Under each of a drone's four pods hangs an outrunner motor, and this part is its fixed core: 4,000 a year. Depths count down from the pod's flat underside. Four M3 screws on a 22 x 18 mm pattern come through the pod and reach 5.5 mm deep, and three phase wires in a 7 mm grommet pass 16 mm off centre. The stator has a 22.05 mm bore and is 9 mm high, with its top at 10 mm and its windings 2.5 mm higher. Two 8 x 16 x 5 mm ball bearings carry the shaft: the lower ends at 22 mm and takes 46 N of upward thrust; the upper starts at 3.6 mm and slides on a wave washer 0.9 mm high. The rotating bell, 67 mm across, starts at 6.2 mm. Peak torque is 1.5 N m, in rain.

Both bearings and the stator must share one axis, so the part is turned from 6061-T6 bar as a flange with a hollow post.

The post is 22 mm across, which leaves 0.05 mm for bonding the stator. At 1.5 N m that bond sees only 1,500 / 11 / 622 = 0.2 MPa. A step at 10 mm depth sets the stator's height.

Inside, two 16.02 mm seats are separated by a 13.5 mm bore. Its lower shoulder takes the thrust from the lower bearing's outer ring; its upper one carries the wave washer. The bearings' middles are 13.4 mm apart.

The flange is 5.5 mm thick where the screws bite and slopes to a 1.5 mm rim. It reaches the bell's full 67 mm and covers its open top, 0.7 mm above the turning edge, so rain has only a narrow gap. The windings stay 2 mm clear below it.

The part in CadQuery (millimetres):

```python
"""Motor base."""

import cadquery as cq

MOTOR_D = 67
MOTOR_SCREWS = [(x, y) for x in (-11, 11) for y in (-9, 9)]
PHASE_X = 16
PHASE_D = 7
BASE_TOP_D, BASE_RIM, BASE_T, BASE_LIP, BASE_LIP_D, POST_D, POST_END = 46, -4, -5.5, -3.6, 13.5, 22, -22
BEARING_D = 16
BEARING_W = 5
BEARING_SEAT = BEARING_D + 0.02  # the lower outer ring is bonded in it, the upper one slides
PRELOAD_SPRING = (15.6, 12.8, 0.2, 0.9)  # wave washer: outside, bore, sheet, working height
STATOR_TOP = -10

BASE_OUTER = [(POST_D / 2 - 0.5, POST_END), (POST_D / 2, POST_END + 0.5), (POST_D / 2, STATOR_TOP), (POST_D / 2 + 1.2, STATOR_TOP), (POST_D / 2 + 1.2, BASE_T),
              (MOTOR_D / 2, BASE_T), (MOTOR_D / 2, BASE_RIM), (BASE_TOP_D / 2, 0)]
SPRING_SEAT = BASE_LIP - BEARING_W - PRELOAD_SPRING[3]
BASE_INNER = [(BEARING_SEAT / 2 + 0.4, POST_END), (BEARING_SEAT / 2, POST_END + 0.4), (BEARING_SEAT / 2, POST_END + BEARING_W), (BASE_LIP_D / 2, POST_END + BEARING_W),
              (BASE_LIP_D / 2, SPRING_SEAT), (BEARING_SEAT / 2, SPRING_SEAT), (BEARING_SEAT / 2, -0.4), (BEARING_SEAT / 2 + 0.4, 0)]

base = (
    cq.Workplane("XZ")
    .polyline([*BASE_OUTER, *reversed(BASE_INNER)])
    .close()
    .revolve(360, (0, 0), (0, 1))
    .copyWorkplane(cq.Workplane("XY"))
    .pushPoints(MOTOR_SCREWS)
    .hole(3, -BASE_T)
    .pushPoints([(PHASE_X, 0)])
    .hole(PHASE_D, -BASE_T)
)

result = base
```
